We need the floor of a small camera quadcopter, 3,000 a year at low cost. Datum: frame centre, nose to -y.

- Four arms, 15.2 mm wide, lie on it at 45 degrees, under a 2 mm clamp plate that shares their bending. Their M3 screws are on squares of 60 mm (ending in press nuts below, 4.25 mm seats, 1.5 mm shanks) and 21 mm (heads below).
- Electronics: M3 on a 30.5 mm square.
- Posts, 6 mm across, with M3 screws from below: (±13.5, -68), (±12.5, -31.5), (±15.25, 31), (±13.5, 61.5).
- Two upright camera plates, 1.5 mm thick, at x = ±14.9. Each has two tabs 6 mm long, at y = -59.5 and -42.5.
- A 15 mm battery strap crosses at y = 0 and must come up outside x = ±15.5. The battery lead also passes through.

At full thrust each arm pulls up 67 N at its outer screw and presses down 52 N near its inner one. Live boards sit just above; expect damp grass.

The floor must be cheap, light and safe beside live boards, so I rout it from 2 mm glass-epoxy laminate (FR4). Phenolic would be cheaper, but it is too weak here and takes up water. The 2 mm of FR4 also takes the nuts' 1.5 mm shanks.

A long spine, 34.6 mm wide at nose and tail, carries the posts. Four ears of 7.6 mm radius run out under the arms and match their width. Webs tie the ears to the spine, and a 22 mm radius eases each side of the waist, where the arms' bending crosses. At full thrust two arms bend the waist by 2 x (67 x 30 - 52 x 10.5) = 2,930 N mm. Between its edges and strap slots 35.7 mm of sheet is left, which sees 123 MPa alone, or about 60 MPa if the clamp plate takes half. Phenolic breaks at about 100 MPa dry and sooner when damp, which leaves too little for the holes and for crashes. FR4 breaks at about 350 MPa and adds some 5 g.

The strap slots are 23 x 2 mm at x = ±17.4, so their inner edges lie at 16.4, clear of the 15.5 limit. Only 1.5 mm of sheet is left outside them, a weak spot in a crash. The lead gets a 12.5 mm hole. Both have chamfered edges; the nut seats stay square so that the nuts get their full grip.

The tab slots are 6.1 x 1.6 mm, which gives 0.1 mm of play. Reliefs across their ends remove the corner radius that a cutter leaves. The necks near the stack holes need a proof load.

CAD program (CadQuery, mm):

```python
"""Bottom plate."""

from math import cos, radians, sin, sqrt, tan
import cadquery as cq

PLATE_T = 2
CAMERA_T = 1.5
EDGE = 0.3  # chamfer on the outlines of arms and main plates, on strap slots and lead windows, and lead-in for screws and tabs
SCREW_HOLE = 3.2  # fine clearance for M3
RELIEF_D = 1.1  # clears the inside corners of tabs and slots
RELIEF_DEPTH = 0.35
ARM_ANGLE = 45
ARM_W = 15.2
OUTER_SQUARE = 60  # outer arm screws, driven from above
INNER_SQUARE = 21  # inner arm screws, driven from below; a standard 15 mm strap lies flat between their nuts
STACK_SQUARE = 30.5  # standard 30.5 x 30.5 M3 flight controller stack
OUTER_X = OUTER_SQUARE / sqrt(2)
STANDOFF_ROWS = [(13.5, -68), (12.5, -31.5), (15.25, 31), (13.5, 61.5)]  # x to each side, y
LOBE_R = 3.5
NOSE_Y = STANDOFF_ROWS[0][1] - LOBE_R
SPINE_X = 17.3  # half the width of the body at the camera bay
CAMERA_Y = -51
CAMERA_GAP = 28.3  # a standard 28 mm camera's screws draw the plates in until their tabs bear in the slots
CAMERA_X = (CAMERA_GAP + CAMERA_T) / 2
TAB_L = 6
TAB_PITCH = 17
TAB_PLAY = 0.1
TAIL_NOTCH_R = 4.7
KITE = [(0, -13.2, 0.9), (5.2, 0, 1.5), (0, 8.4, 2)]
STRAP_SLOT_W = 2
TAIL_Y = STANDOFF_ROWS[-1][1] + LOBE_R
WEB_ANGLE = 34  # of the web that leaves each ear for the spine
WEB_R = 5
WEB_X = OUTER_SQUARE / 2 - ARM_W / 2 * sin(radians(WEB_ANGLE))
WEB_Y = OUTER_SQUARE / 2 + ARM_W / 2 * cos(radians(WEB_ANGLE))
WEB = [(SPINE_X, SPINE_X, 0), (WEB_X, WEB_Y, 0), (SPINE_X, WEB_Y - (WEB_X - SPINE_X) * tan(radians(WEB_ANGLE)), WEB_R)]
BOTTOM_NOSE = [(0, -55.4, 12), (11.7, NOSE_Y, 3), (SPINE_X, NOSE_Y, LOBE_R)]
BOTTOM_TAIL = [(SPINE_X, TAIL_Y, LOBE_R), (11.5, TAIL_Y, 3), (8.7, 63.7, 3), (3.5, 68, 0)]
BOTTOM_NOTCH_Y = 65.7
BOTTOM_HORN_R = 0.5
WAIST_R = 22
NOSE_WINDOW = (13, 16.5, 2)
NOSE_WINDOW_Y = -44.5
NOSE_HOLES_AT = (10, -52.3)
NOSE_HOLE_PITCH = 6.7
CHEVRON = [(0, -2.2, 1), (8.2, -5.8, 0.8), (9, -3.9, 0.8), (0, 2.5, 2)]
CHEVRON_Y = -21
LEAD_HOLE = 12.5
LEAD_HOLE_Y = 24.6
BOTTOM_KITE_Y = 51
BOTTOM_STRAP_L = 23
BOTTOM_STRAP_X = 17.4
NUT_HOLE = 4.25  # the nut's 4.68 knurl cuts its way into this hole
QUARTERS = [(1, 1), (-1, 1), (-1, -1), (1, -1)]  # in the order of the arms


def both_sides(half):
    """Points or corners on the right, followed by their mirror images on the left."""
    return half + [(-x, *rest) for x, *rest in reversed(half) if x]


def flipped(corners):
    """Corners mirrored from +y to -y, in the same sense of rotation."""
    return [(x, -y, radius) for x, y, radius in reversed(corners)]


def square(side, y=0):
    return [(right * side / 2, y + rear * side / 2) for right, rear in QUARTERS]


STANDOFFS = both_sides(STANDOFF_ROWS)
OUTER_SCREWS = square(OUTER_SQUARE)
INNER_SCREWS = square(INNER_SQUARE)
STACK_HOLES = square(STACK_SQUARE)
TAB_SLOTS = both_sides([(CAMERA_X, CAMERA_Y - TAB_PITCH / 2), (CAMERA_X, CAMERA_Y + TAB_PITCH / 2)])
BOTTOM_STRAPS = both_sides([(BOTTOM_STRAP_X, 0)])
NOSE_HOLES = both_sides([(NOSE_HOLES_AT[0], NOSE_HOLES_AT[1] + k * NOSE_HOLE_PITCH) for k in (-1, 0, 1)])


def outline(corners):
    """The closed wire around corners (x, y, radius)."""
    arcs = []
    for before, (x, y, radius), after in zip(corners[-1:] + corners[:-1], corners, corners[1:] + corners[:1]):
        corner = cq.Vector(x, y)
        back = (cq.Vector(*before[:2]) - corner).normalized()
        ahead = (cq.Vector(*after[:2]) - corner).normalized()
        half = back.getAngle(ahead) / 2
        reach = radius / tan(half)
        middle = corner + (back + ahead).normalized() * (radius / sin(half) - radius)
        arcs.append((corner + back * reach, middle, corner + ahead * reach))
    edges = []
    for (start, middle, end), following in zip(arcs, arcs[1:] + arcs[:1]):
        if (end - start).Length > 1e-6:
            edges.append(cq.Edge.makeThreePointArc(start, middle, end))
        edges.append(cq.Edge.makeLine(end, following[0]))
    return cq.Wire.assembleEdges(edges)


def tab_slots():
    """Four slots for the camera plates' tabs, each with a relief across both ends and a lead-in on top."""
    length, width = TAB_L + TAB_PLAY - RELIEF_D, CAMERA_T + TAB_PLAY
    relief_l = width + 2 * RELIEF_DEPTH
    ends = [(x, y + end * length / 2) for x, y in TAB_SLOTS for end in (-1, 1)]
    slots = cq.Workplane("XY").pushPoints(TAB_SLOTS).rect(width, length).extrude(PLATE_T)
    reliefs = cq.Workplane("XY").pushPoints(ends).slot2D(relief_l, RELIEF_D).extrude(PLATE_T)
    slot_leads = (
        cq.Workplane("XY", origin=(0, 0, PLATE_T - EDGE))
        .pushPoints(TAB_SLOTS)
        .rect(width + 2 * EDGE, length)
        .extrude(2 * EDGE)
        .edges("<Z and |Y")
        .chamfer(EDGE)
    )
    relief_leads = (
        cq.Workplane("XY", origin=(0, 0, PLATE_T - EDGE))
        .pushPoints(ends)
        .slot2D(relief_l + 2 * EDGE, RELIEF_D + 2 * EDGE)
        .extrude(2 * EDGE)
        .edges("<Z")
        .chamfer(EDGE)
    )
    return slots.union(reliefs).union(slot_leads).union(relief_leads)


spine = outline(both_sides(BOTTOM_NOSE + flipped(WEB) + WEB + BOTTOM_TAIL))
waist = cq.selectors.BoxSelector((-ARM_W, -1, -1), (ARM_W, 1, 1))
horns = cq.selectors.BoxSelector(
    (-TAIL_NOTCH_R, BOTTOM_NOTCH_Y + 1, -1), (TAIL_NOTCH_R, BOTTOM_NOTCH_Y + TAIL_NOTCH_R, 1)
)

# arms and spine, with the round notch in the tail between two rounded horns
plan = (
    cq.Sketch()
    .slot(2 * OUTER_X, ARM_W, angle=ARM_ANGLE)
    .slot(2 * OUTER_X, ARM_W, angle=-ARM_ANGLE)
    .clean()
    .vertices(waist)
    .fillet(WAIST_R)
    .reset()
    .face(spine)
    .clean()
    .push([cq.Location(cq.Vector(0, BOTTOM_NOTCH_Y, 0), cq.Vector(0, 0, 1), 90)])
    .circle(TAIL_NOTCH_R, mode="s")
    .reset()
    .vertices(horns)
    .fillet(BOTTOM_HORN_R)
    .reset()
)

windows = (
    cq.Sketch()
    .push([(0, NOSE_WINDOW_Y)])
    .rect(*NOSE_WINDOW[:2])
    .reset()
    .vertices()
    .fillet(NOSE_WINDOW[2])
    .reset()
    .push([(0, CHEVRON_Y)])
    .face(outline(both_sides(CHEVRON)))
    .push([(0, BOTTOM_KITE_Y)])
    .face(outline(both_sides(KITE)))
    .reset()
)

plate = (
    cq.Workplane("XY")
    .placeSketch(plan)
    .extrude(PLATE_T)
    # ways for the battery's lead and strap
    .pushPoints([(0, LEAD_HOLE_Y)])
    .circle(LEAD_HOLE / 2)
    .pushPoints(BOTTOM_STRAPS)
    .slot2D(BOTTOM_STRAP_L, STRAP_SLOT_W, 90)
    .cutBlind(PLATE_T)
    .pushPoints(STANDOFFS + STACK_HOLES + INNER_SCREWS)
    .circle(SCREW_HOLE / 2)
    .cutBlind(PLATE_T)
    .edges("<Z or >Z")
    .chamfer(EDGE)
    .cut(tab_slots())
    # windows, small holes and the press nuts' seats keep square edges
    .cut(cq.Workplane("XY").placeSketch(windows).extrude(PLATE_T))
    .pushPoints(NOSE_HOLES)
    .circle(SCREW_HOLE / 2)
    .pushPoints(OUTER_SCREWS)
    .circle(NUT_HOLE / 2)
    .cutBlind(PLATE_T)
)

result = plate
```
